- Closes the top and sides of a fan-cooled power supply, and must not let the sides bulge.
- Datum: outer lower corner of the base; x along (0 to 220), y across (0 to 100), z up.
- Base: side lips 0.76 thick, outer faces at y 0 and 100, top edge z 8.4. Flanges at z 39.74 have M3 threads at (5, 19.5), (5, 95), (215.5, 6.5) and (215.5, 88.5).
- Fan: x 0.76 to 28.76, y 51.5 to 91.5, top at z 40.5.
- Cable bushing in the far wall, top at z 39.49; the cover keeps it from rising.
- The server's lid is at z 41, and nothing may stand against it.
- Cover and base must be bonded to earth, along the side seams too.
- 60,000 a year.

The lid leaves 0.5 mm over the fan, so the cover cannot pass over it. I cut a notch 29 x 40.6 there and turn a 3.5 lip down behind the fan, which stiffens the cut edge.

The piece is galvanised steel, 0.76 thick, from a progressive die. Its top lies on the flanges at z 39.74 and ends level with the fan at 40.5. Thin countersunk screws finish flush.

Plain skirts outside the lips could spread. Instead, a tongue 196 long on each side steps in and stands behind the lip with 0.1 of play. Its end leans in by 15°, so that it finds its way down past the lip.

That play could leave the seam open electrically. Five dimples a side, 0.14 high, press on the lip and bond it. The bushing has 0.25 under the top, so it cannot climb out.

The part in FreeCAD (millimetres):

```python
"""Cover."""

import FreeCAD as App
import Part
from FreeCAD import Vector
from math import cos, radians, sin

L, W, H = 220, 100, 40.5
T = 0.76
R = T  # inside bend radius
RO = R + T
SLIT = 0.8
PLAY = 0.1  # where springy sheet takes up the rest
FIT = 0.25  # where stiff edges meet across a bend
WALL_Y, WALL_H = T + PLAY, H - T
LIP = 8.4
COVER_SCREWS = [(5, 19.5), (5, 95), (215.5, 6.5), (215.5, 88.5)]
COVER_HEAD, COVER_HOLE = 5.2, 4.1
SKIRT_Z = LIP + 2 * FIT
TONGUE_X = 11
STEP_Z, STEP_ANGLE = 13.5, 25  # the step ends at slits
STEP_FLAT = (WALL_Y - (R + RO) * (1 - cos(radians(STEP_ANGLE)))) / sin(radians(STEP_ANGLE))
KICK_Z, KICK_ANGLE, KICK_FLAT = 4.4, 15, 2  # the tongue's end leans in to find the lip
DIMPLE_X, DIMPLE_Z, DIMPLE_D, DIMPLE_H = [L / 2 + 44 * k for k in range(-2, 3)], 7.5, 1.2, 0.14  # they earth the seam on the lip
NICK_Y = 35.5  # in the cover's rear edge
FAN = 40
FAN_DEEP = 28
FAN_Y = 71.5
NOTCH_X, NOTCH_W = T + FAN_DEEP + 0.3, FAN + 0.6
NOTCH_Y = FAN_Y - NOTCH_W / 2, FAN_Y + NOTCH_W / 2
NOTCH_RELIEF, NOTCH_R, NOTCH_LIP = 1.5, 2, 3.5


def polar(centre, r, degrees):
    """The point at a radius and an angle from a centre."""
    return centre + Vector(0, r * cos(radians(degrees)), r * sin(radians(degrees)))


def arc(centre, r, start, end):
    """An arc in the YZ plane, from one angle to another."""
    return Part.Arc(
        polar(centre, r, start), polar(centre, r, (start + end) / 2), polar(centre, r, end)
    )


def sheet(curves, length):
    """Bent sheet along X; straight lines join the curves of its section."""
    edges = []
    for curve, following in zip(curves, curves[1:] + curves[:1]):
        edges.append(curve.toShape())
        edges.append(Part.LineSegment(curve.EndPoint, following.StartPoint).toShape())
    return Part.Face(Part.Wire(edges)).extrude(Vector(length, 0, 0))


def slot(x, y):
    """A relief through the top, long in X."""
    r = NOTCH_RELIEF / 2
    d = r / 2  # from the middle to the centre of each end
    z = WALL_H
    a, b = Vector(x - d, y - r, z), Vector(x + d, y - r, z)
    c, e = Vector(x + d, y + r, z), Vector(x - d, y + r, z)
    outline = [
        Part.LineSegment(a, b),
        Part.Arc(b, Vector(x + d + r, y, z), c),
        Part.LineSegment(c, e),
        Part.Arc(e, Vector(x - d - r, y, z), a),
    ]
    return Part.Face(Part.Wire([curve.toShape() for curve in outline])).extrude(Vector(0, 0, T))


front, rear = Vector(0, RO, H - RO), Vector(0, W - RO, H - RO)
cover = sheet(
    [
        arc(front, RO, 180, 90),
        arc(rear, RO, 90, 0),
        Part.LineSegment(Vector(0, W, SKIRT_Z), Vector(0, W - T, SKIRT_Z)),
        arc(rear, R, 0, 90),
        arc(front, R, 90, 180),
        Part.LineSegment(Vector(0, T, SKIRT_Z), Vector(0, 0, SKIRT_Z)),
    ],
    L,
)

# tongues that step in behind the lips of the base
cover = cover.cut(Part.makeBox(L - 2 * TONGUE_X, W, STEP_Z, Vector(TONGUE_X, 0, 0)))
# centres of the tongue's three bends
bend = Vector(0, RO, STEP_Z)
back = Vector(
    0,
    WALL_Y - R,
    STEP_Z - (R + RO) * sin(radians(STEP_ANGLE)) - STEP_FLAT * cos(radians(STEP_ANGLE)),
)
kick = Vector(0, WALL_Y + RO, KICK_Z)
tip = polar(polar(kick, RO, 180 + KICK_ANGLE), KICK_FLAT, KICK_ANGLE - 90)
tongue = sheet(
    [
        # outer face, downward
        arc(bend, RO, 180, 180 + STEP_ANGLE),
        arc(back, R, STEP_ANGLE, 0),
        arc(kick, RO, 180, 180 + KICK_ANGLE),
        Part.LineSegment(tip, polar(tip, T, KICK_ANGLE)),
        # inner face, upward
        arc(kick, R, 180 + KICK_ANGLE, 180),
        arc(back, RO, 0, STEP_ANGLE),
        arc(bend, R, 180 + STEP_ANGLE, 180),
    ],
    L - 2 * (TONGUE_X + SLIT),
)
tongue.translate(Vector(TONGUE_X + SLIT, 0, 0))

for x in DIMPLE_X:
    dimple = Part.makeCone(
        DIMPLE_D / 2 + DIMPLE_H,
        DIMPLE_D / 2,
        DIMPLE_H,
        Vector(x, WALL_Y, DIMPLE_Z),
        Vector(0, -1, 0),
    )
    tongue = tongue.fuse(dimple).cut(dimple.translated(Vector(0, T, 0)))

cover = cover.fuse([tongue, tongue.mirror(Vector(0, W / 2, 0), Vector(0, 1, 0))])

# fan notch, with a lip turned down behind the fan between two reliefs
cover = cover.cut(Part.makeBox(NOTCH_X + RO, NOTCH_W, T, Vector(0, NOTCH_Y[0], WALL_H)))
for side in (-1, 1):
    cover = cover.cut(slot(NOTCH_X + RO, FAN_Y + side * (NOTCH_W - NOTCH_RELIEF) / 2))
cover = cover.cut(slot(L, NICK_Y))

corner = Vector(0, NOTCH_Y[1], H - T / 2)
edge = min(cover.Edges, key=lambda e: e.CenterOfMass.distanceToPoint(corner))
cover = cover.makeFillet(NOTCH_R, [edge])

lip_bend = Vector(0, NOTCH_X + RO, H - RO)
lip_w = NOTCH_W - 2 * NOTCH_RELIEF
lip = sheet(
    [
        arc(lip_bend, RO, 90, 180),
        Part.LineSegment(
            Vector(0, NOTCH_X, H - NOTCH_LIP), Vector(0, NOTCH_X + T, H - NOTCH_LIP)
        ),
        arc(lip_bend, R, 180, 90),
    ],
    lip_w,
)
# turn the lip to run along Y
lip.Placement = App.Placement(
    Vector(0, FAN_Y + lip_w / 2, 0), App.Rotation(Vector(0, 0, 1), -90)
)
cover = cover.fuse(lip)

sink = (COVER_HEAD - COVER_HOLE) / 2  # depth of a 90 degree countersink
for x, y in COVER_SCREWS:
    cover = cover.cut(Part.makeCylinder(COVER_HOLE / 2, T, Vector(x, y, WALL_H)))
    cover = cover.cut(
        Part.makeCone(COVER_HOLE / 2, COVER_HEAD / 2, sink, Vector(x, y, H - sink))
    )

result = cover.removeSplitter()
Part.show(result)
```
